The supply cord of a cabinet fan may be tugged with 50 N, and its cores must not feel it. This piece presses the cord onto a fixed saddle.

- Cord: three-core, round, 6 to 8.4 mm across.
- Saddle: 23 mm above the terminal's floor, running across the cord.
- On either side of the cord stands a boss, 6.2 mm across at its top, which is 28 mm above the floor. The bosses are 14.6 mm apart between centres and take 2.9 mm tapping screws, 13 mm long.
- The installer takes the piece off and refits it with a screwdriver, either way round.
- A cover closes over it, 38 mm above the floor inside; the screw heads are 2.4 mm high.
- It sits beside 230 V cores, so V0 is required.
- 100,000 a year.

A flat bar across the two bosses does the job, and being symmetrical it can't be fitted wrongly. It follows the bosses: 6.2 mm wide with round ends and 3.2 mm holes at 14.6 mm.

Seated on the bosses, it leaves 5 mm over the saddle, so even the thinnest cord, at 6 mm, is squeezed by 17%. A thicker cord holds the bar off the bosses. The screws have 9 mm below the bar, which leaves thread for that.

The bar then bends between its screws. For each 100 N at the middle, the moment is 100 x 14.6 / 4 = 365 N mm. A section of 6.2 x 4 mm sees 22 MPa, which suits PA6-GF30 V0. At 4 mm thick, with the screw heads, it ends 34.4 mm up when seated, and 37.8 mm up over an unsqueezed 8.4 mm cord, still 0.2 mm below the cover.

It is moulded open-and-shut. The grip at 50 N must be tested.

CAD program (build123d, mm):

```python
"""Cord clamp. z = 0 is its underside, 28 mm above the terminal's floor when seated on the bosses; the cord runs along x."""

from build123d import *

CLAMP_SPAN = 14.6
CLAMP_T = 4
BOSS_D = 6.2

with BuildPart() as clamp:
    with BuildSketch():
        SlotCenterToCenter(CLAMP_SPAN, BOSS_D, rotation=90)
        with GridLocations(0, CLAMP_SPAN, 1, 2):
            Circle(1.6, mode=Mode.SUBTRACT)
    extrude(amount=CLAMP_T)

result = clamp.part
```
